Each slope of a small pitched roof over an animal's sleeping house needs a board under its felt. Distances run down the 15° slope from the ridge, and along the ridge from its middle.

- The side wall's outer face is 383 mm down the slope; the front and back walls' outer faces are at ±227.5 mm.
- The roof must overhang these walls by at least 20 mm.
- A matching board meets it at the ridge.
- Felt 2 mm thick is folded round the other three edges and stapled beneath.
- A ridge cap reaching 29 mm down the slope is held by 3.5 x 20 mm screws from below, 14 mm down, at -190, 0 and +190 mm. They need 9 mm of bite in the cap.
- A batten is nailed beneath, just inside the side wall, with 20 mm brads.
- No hole may open to the weather.
- Carries its own weight and the felt; nobody climbs on it. 10,000 a year.

The cap screws settle the thickness: 20 mm less 2 mm of felt and 9 mm of bite leaves 9 mm, a stock plywood size. The same sheet leaves 11 mm of each brad in the batten, and it stiffens the house against racking.

The board measures 432 mm down the slope and 497 mm along the ridge. It starts 1 mm from the ridge line, so the two slopes do not bind, and ends 50 mm past the side wall. At front and back it overhangs by 21 mm before the felt is added.

Its only holes are three 4 mm clearance holes in a row 14 mm from the ridge line, where the cap covers them. The rest is a plain rectangle, sawn from the sheet and painted black.

CAD program (FreeCAD, mm):

```python
"""House deck."""

import FreeCAD as App
import Part
from FreeCAD import Vector

CLEAR = 4
DECK_T = 9
RIDGE_GAP = 1
HOUSE_DECK = (432, 497)
CAP_SCREW = 14
HOUSE_ROWS = (-190, 0, 190)

size = HOUSE_DECK
rows = HOUSE_ROWS

deck = Part.makeBox(size[0], size[1], DECK_T, Vector(RIDGE_GAP, -size[1] / 2, 0))
holes = [
    Part.makeCylinder(CLEAR / 2, DECK_T + 2, Vector(CAP_SCREW, y, -1)) for y in rows
]

result = deck.cut(holes)
Part.show(result)
```
